- A raised field on the side of a model crane's tall housing. It fills the smooth area beside a tread strip, level with that strip, and stiffens the 1 mm cover behind it.
- Datum: the strip's front edge, at the height where the cover steps out below.
- The strip stands 1 mm proud of the cover.
- Two M1.6 hexagon bolts sit at 22 mm from the strip, 6 and 39 mm up. A slim socket of 6 mm diameter must go on.
- The cover's top edge is 44.9 mm up.
- No load except handling; indoor use.
- 300 a year.

The field has to end level with a strip 1 mm high, so the panel is 1 mm DC01 sheet, laser-cut and welded flat to the cover. It is painted together with the cover.

It is 16.5 mm wide and 42 mm high. It starts 1.55 mm from the strip, which leaves a clear line between the two. On the other side it stops 4 mm from the bolts' axes, which clears the socket's radius of 3 mm by 1 mm. A panel 1 mm wider would leave no play for cutting, welding and paint, and a socket that lands on the panel grips only 0.1 mm of the bolt's 1.1 mm head. At the top it stays 0.9 mm below the cover's edge, and at the bottom 2 mm above the step.

The corners have a radius of 1.5 mm, so none is sharp to the hand. Pressing the field into the cover itself would save a piece but would need a tool.

CAD program (OpenSCAD, mm):

```openscad
// Side panel. The strip's front edge is at x = -52.05, the cover's step at y = 56, and the cover's face at z = 0.

$fn = 96;

COVER_T = 1;
PAN_TOP = 54;
DECK_T = 2;
DECK_Z = PAN_TOP + DECK_T;
HOUSING_TOP = 101;

module window(x0, y0, x1, y1, r = 0) {
    translate([x0 + r, y0 + r])
        offset(r = r)
            square([x1 - x0 - 2 * r, y1 - y0 - 2 * r]);
}

linear_extrude(COVER_T)
    window(-50.5, DECK_Z + 2, -34, HOUSING_TOP - 1, 1.5);  // 1 mm clear of the bolts' socket
```
